Please design the floor of a small four-wheeled robot, ten a year. Datum: its middle, x right, y forward, mm.

- The skin around it measures 507 x 697 inside, corner radius 23.5.
- Steel frame tubes are welded on top along y=±140, y=±336 and x=±130.
- Steering units at (±192,±230): 51 spigot, four M6 from below on a 66 circle at 45°. Each brings up to 670 N upward and 74 N m.
- Cable grommets for 28 holes at (0,±230).
- An 11.5 kg battery, 200 x 235, stands in the middle.
- M4 screws from above hold boxes at (±196,±81), (-70,-173), (-70,-297), (±40,288), (-96,305), (-96,249), (-96,221), (-96,165), (±31,178), (-31,250), (-31,202), (30,248), (30,204), (56,-296), (110,-296), (-229,-298), (-149,-298), (96,224), (96,162), (96,315), (96,239).
- M3 for a circuit board at x=38 and 106, y=-254 and -162.

Damp air, dripping water.

The floor ties four wheels to a welded frame and carries most of the boxes, so it is one flat plate with many holes. Laser-cut S235 suits that: it welds to the tubes, and at ten a year needs no tool. I make it 506 x 696 with 23 mm corners, which leaves 0.5 mm to the skin all round.

Four millimetres gives an M4 thread 5.7 turns, so the boxes need no nuts underneath. The small holes are drilled and tapped after cutting.

The steering spigots get 51.3 mm holes and their screws 6.6, enough play for each unit to go in easily. It lets a unit shift 0.15 mm but not tilt: each stands only as square as the welded plate is flat under its foot. Frame tubes run close by on three sides of each unit, so only a short piece of plate bends under the wheel's moment.

Under the battery I cut a 150 x 190 window with 20 mm corners. The pack still rests on 25 mm at its sides and 22.5 at its ends, and the plate loses 0.9 kg. Powder coat after welding keeps the damp off.

The model, in build123d:

```python
"""Floor."""

import math
from functools import cache
from build123d import *

BODY_W, BODY_L, BODY_R = 510, 700, 25
DECK_Z = 530
SKIRT_T = 1.5
INNER_X, INNER_Y = BODY_W / 2 - SKIRT_T, BODY_L / 2 - SKIRT_T
FLOOR_T = 4
FLOOR_Z = 311
GROMMET_D = 28
BOARD_HOLES = (92, 68)
BOARD_AT = Pos(72, -208) * Rot(0, 0, 90)
BOXES = {
    "Wheel driver": ((150, 97, 31), [(-196, 0, 90), (196, 0, 90)], FLOOR_Z),
    "Router": ((112, 85, 30), [(-70, -235, 90)], FLOOR_Z),
    "Converter 12 V": ((68, 60, 36), [(0, 288, 0)], FLOOR_Z),
    "Contactor": ((44, 42, 58), [(-96, 277, 90), (-96, 193, 90)], FLOOR_Z),
    "Precharge resistor": ((50, 30, 16), [(0, 178, 0)], FLOOR_Z),
    "Precharge relay": ((36, 26, 40), [(-31, 226, 90)], FLOOR_Z),
    "Precharge fuse": ((32, 22, 22), [(30, 226, 90)], FLOOR_Z),
    "Fuse block 12 V": ((42, 36, 24), [(83, -296, 0)], FLOOR_Z),
    "Safety relay": ((68, 45, 100), [(-189, -298, 0)], FLOOR_Z),
    "Fuse holder": ((50, 30, 28), [(96, 193, 90)], FLOOR_Z),
    "Fuse block": ((64, 36, 24), [(96, 277, 90)], FLOOR_Z),
    "Converter 24 V": ((135, 66, 55), [(-17, -167, 0)], DECK_Z),
    "Arm controller": ((180, 128, 47), [(0, -58, 0)], DECK_Z),
    "Air pump": ((64, 30, 32), [(45, 45, 0)], DECK_Z),
    "Valve block": ((50, 30, 36), [(-50, 45, 0)], DECK_Z),
    "Stepper driver": ((68, 32, 28), [(-50, 81, 0)], DECK_Z),
    "Computer": ((140, 44, 110), [(232, -199, 90)], DECK_Z),
}
EAR = 12
TRACK = 384
WHEELBASE = 460
FLOOR_PORTS = [(0, s * WHEELBASE / 2) for s in (-1, 1)]  # in line with the steering axes, so that both locks ask the same cable
STEER_PILOT = 51
STEER_FOOT_R = 33
PITCH = {2.5: 0.45, 3: 0.5, 4: 0.7, 5: 0.8, 6: 1, 8: 1.25, 10: 1.5}
CLEAR = {2.5: 2.9, 3: 3.4, 4: 4.5, 5: 5.5, 6: 6.6, 8: 9, 10: 11}
CUT = Mode.SUBTRACT
HERE = [Pos()]


def spots(points, z=0):
    return [Pos(x, y, z) for x, y in points]


def grid(dx, dy, z=0):
    return spots([(sx * dx / 2, sy * dy / 2) for sx in (-1, 1) for sy in (-1, 1)], z)


def circle(r, count, z=0, start=0):
    return [Rot(0, 0, start + 360 * k / count) * Pos(r, 0, z) for k in range(count)]


def on(base, places, lift=0):
    return [base * at * Pos(0, 0, lift) for at in places]


def outline(corners, plane=Plane.XY):
    """A sketch through corners (u, v). A third number rounds that corner, or chamfers it if negative."""
    points, ends, edges = [Vector(c[0], c[1]) for c in corners], [], []
    for k, corner in enumerate(corners):
        p, size = points[k], corner[2] if len(corner) > 2 else 0
        back, ahead = (points[k - 1] - p).normalized(), (points[(k + 1) % len(points)] - p).normalized()
        half = math.radians(back.get_angle(ahead)) / 2
        leg = size / math.tan(half) if size > 0 else -size
        crown = p + (back + ahead).normalized() * (size / math.sin(half) - size) if size > 0 else None
        ends.append((p + back * leg, crown, p + ahead * leg))
    for k, (start, crown, end) in enumerate(ends):
        if (start - ends[k - 1][2]).length > 1e-6:
            edges.append(Edge.make_line(ends[k - 1][2], start))
        if (end - start).length > 1e-6:
            edges.append(Edge.make_line(start, end) if crown is None else Edge.make_three_point_arc(start, crown, end))
    return Face(Wire(edges)).moved(plane.location)


def slab(w, length, z0, z1, at=HERE, r=0, mode=Mode.ADD):
    """A block w x length from z0 to z1, its upright edges rounded by r."""
    face = outline([(sx * w / 2, sy * length / 2, r) for sx, sy in ((-1, -1), (1, -1), (1, 1), (-1, 1))], Plane.XY.offset(z0))
    with Locations(*at):
        add(Solid.extrude(face, (0, 0, z1 - z0)), mode=mode)


def sink_profile(places, profile):
    """Cuts a hole of this profile (diameter, depth) down from each place."""
    corners = [(0, -profile[0][1]), *[(d / 2, -z) for d, z in profile]] + [(0, -profile[-1][1])] * (profile[-1][0] > 0)
    with Locations(*places):
        add(Solid.revolve(outline(corners, Plane.XZ), 360, Axis.Z), mode=CUT)


def drill(places, d, depth, blind=False):
    sink_profile(places, [(d, 0), (d, depth)] + [(0, depth + 0.3 * d)] * blind)


def tap(places, m, depth, blind=False):
    """A coarse thread; a blind one is drilled three pitches deeper."""
    core, floor = round(m - PITCH[m], 1), depth + 3 * PITCH[m]
    sink_profile(places, [(m, 0), (m, depth)] + [(core, depth), (core, floor), (0, floor + 0.3 * core)] * blind)


WHEELS = [(sx * TRACK / 2, sy * WHEELBASE / 2) for sy in (1, -1) for sx in (-1, 1)]


def box_places(name):
    _, places, level = BOXES[name]
    return [Pos(x, y, level) * Rot(0, 0, angle) for x, y, angle in places]


def ear_holes(name):
    return spots([(s * (BOXES[name][0][0] + EAR) / 2, 0) for s in (-1, 1)])


def box_holes(level):
    """The ear screws of all boxes on this level, from its upper face at z = 0."""
    return [Pos(0, 0, -level) * at * hole for name in BOXES if BOXES[name][2] == level for at in box_places(name) for hole in ear_holes(name)]


@cache
def make_floor():
    with BuildPart() as floor:
        slab(2 * INNER_X - 1, 2 * INNER_Y - 1, -FLOOR_T, 0, r=BODY_R - 2)
        drill(spots(WHEELS), STEER_PILOT + 0.3, FLOOR_T)
        drill([at * hole for at in spots(WHEELS) for hole in circle(STEER_FOOT_R, 4, 0, 45)], CLEAR[6], FLOOR_T)
        drill(spots(FLOOR_PORTS), GROMMET_D, FLOOR_T)
        slab(150, 190, -FLOOR_T, 0, r=20, mode=CUT)
        tap(box_holes(FLOOR_Z), 4, FLOOR_T)
        tap(on(BOARD_AT, grid(*BOARD_HOLES)), 3, FLOOR_T)
    return floor.part


result = make_floor()
```
